Between the fork tops and the platform of our pallet truck there is an open gap facing the pallet. Film, straps and splinters would get in among the linkage and leads. Close it.

Datum is the top edge of the platform's front face, on the centreline. The platform is 12.7 mm thick and has three M6 threads in that face, at x = 0 and ±250, 6.35 mm below the top. The fork tops lie 55 mm below the datum and reach out to x = ±270. Each has a slot over its pull rod, 32 mm wide and centred on x = ±190, which runs 170 mm from the platform toward the pallet. Safety scanners hang from the platform beyond x = ±360, and their view must stay free. Separate stops hold the pallet about 200 mm away, so expect knocks from loose goods but no pallet load. Indoor use, 12 pieces a year.

The threads and the gap lie in one plane, so a flat strip would close the gap. But it would leave 167 mm of each slot over the pull rods open in front of it, and film or splinters would drop through onto the linkage. So two tongues are folded forward from its lower edge, one over each slot. I laser-cut and fold it from 3 mm galvanised DX51D, which needs no paint in a dry hall and is stiff enough for a knock between screws 250 mm apart.

The strip is 610 x 53 mm. The lower edge stops 1 mm above the fork tops, so it closes the gap without rubbing. The strip's ends pass the forks by 35 mm and stay 55 mm short of the scanners. The upper edge lies 1 mm below the platform's top, where it can't catch a carton.

Each tongue is 52 mm wide and ends 174 mm from the platform's face. It laps its slot by 10 mm at each side and 4 mm at its end, stops 8 mm short of the pallet's stop, and lies 10 mm above the rod at its highest. A knock from above presses it 1 mm down onto the fork top, which then bears it. A fold that is one degree out moves the tongue's end by 3 mm, so each is tried on the truck and then set by hand in a vice, to lie no more than 1 mm above the fork top. On the truck it can't be bent down, because the fork top stops it while it still springs back. The relief cuts beside the folds, 2 mm wide and 8 mm high, keep out film and straps, though a thin splinter could still pass.

The pallet's stops stand in front of the tongues, and the slewing gear's guard juts out above the strip. So the pallet guard is slid in from the side, over the fork tops, and then screwed on.

The three 6.6 mm holes must follow the threads in the platform's thin edge. That leaves only 2 mm of metal above each hole. It is the weak place, acceptable because the strip carries no load. Corners are rounded to 4 mm.

The part in FreeCAD (millimetres):

```python
"""Pallet guard, drawn folded: x from the centreline, y up, z from the platform's face toward the pallet.

The datum, the top edge of the platform's front face, lies at y = 180.
"""

import math

import FreeCAD as App
import Part
from FreeCAD import Vector

T3 = 3.04
T13 = 12.7
CLEAR = {3: 3.4, 4: 4.5, 5: 5.5, 6: 6.6, 8: 9, 10: 11, 12: 13.5, 16: 17.5}  # ISO 273 medium
RAISED = 40
FORK_TOP = 85 + RAISED
PLATFORM_TOP = 180
PLATFORM_Z = PLATFORM_TOP - T13
GUARD_HALF, GUARD_TOP, GUARD_SCREWS = 305, 179, (-250, 0, 250)
GUARD_LOW = FORK_TOP + 1
FORK_X, ROD_NOTCH = 190, (32, 170)  # the slot over each pull rod: width, and length from the platform's face
TONGUE_WIDE, TONGUE_LONG = ROD_NOTCH[0] + 20, ROD_NOTCH[1] + 4  # laps the slot by 10 at each side and 4 at its end
GUARD_BEND, RELIEF = 3, (2, 8)  # inner radius; width and height of the cuts beside a fold


# A tongue's section, from the top of its relief cuts round the fold to its end: y up, then z toward the pallet
outer = GUARD_BEND + T3
centre = Vector(0, GUARD_LOW + outer, outer)
diagonal = Vector(0, -math.sqrt(0.5), -math.sqrt(0.5))
p1 = Vector(0, GUARD_LOW + RELIEF[1], 0)
p2 = Vector(0, GUARD_LOW + outer, 0)
p3 = Vector(0, GUARD_LOW, outer)
p4 = Vector(0, GUARD_LOW, TONGUE_LONG)
p5 = Vector(0, GUARD_LOW + T3, TONGUE_LONG)
p6 = Vector(0, GUARD_LOW + T3, outer)
p7 = Vector(0, GUARD_LOW + outer, T3)
p8 = Vector(0, GUARD_LOW + RELIEF[1], T3)
section = Part.Face(Part.Wire([
    Part.LineSegment(p1, p2).toShape(),
    Part.Arc(p2, centre + diagonal * outer, p3).toShape(),
    Part.LineSegment(p3, p4).toShape(),
    Part.LineSegment(p4, p5).toShape(),
    Part.LineSegment(p5, p6).toShape(),
    Part.Arc(p6, centre + diagonal * GUARD_BEND, p7).toShape(),
    Part.LineSegment(p7, p8).toShape(),
    Part.LineSegment(p8, p1).toShape(),
]))


guard = Part.makeBox(2 * GUARD_HALF, GUARD_TOP - GUARD_LOW, T3, Vector(-GUARD_HALF, GUARD_LOW, 0))
guard = guard.makeFillet(4, [e for e in guard.Edges if abs(e.Length - T3) < 0.01])
cuts = [Part.makeCylinder(CLEAR[6] / 2, T3 + 2, Vector(x, PLATFORM_Z + T13 / 2, -1)) for x in GUARD_SCREWS]
for x in (-FORK_X, FORK_X):  # room for the fold and its relief cuts
    cuts.append(Part.makeBox(TONGUE_WIDE + 2 * RELIEF[0], RELIEF[1] + 1, T3 + 2,
                             Vector(x - TONGUE_WIDE / 2 - RELIEF[0], GUARD_LOW - 1, -1)))
guard = guard.cut(cuts)

tongues = []
for x in (-FORK_X, FORK_X):  # the tongues over the pull rods' slots
    tongues.append(section.translated(Vector(x - TONGUE_WIDE / 2, 0, 0)).extrude(Vector(TONGUE_WIDE, 0, 0)))
guard = guard.fuse(tongues).removeSplitter()
guard = guard.makeFillet(4, [e for e in guard.Edges
                             if abs(e.CenterOfMass.z - TONGUE_LONG) < 0.01 and abs(e.Length - T3) < 0.01])

result = guard
Part.show(result)
```
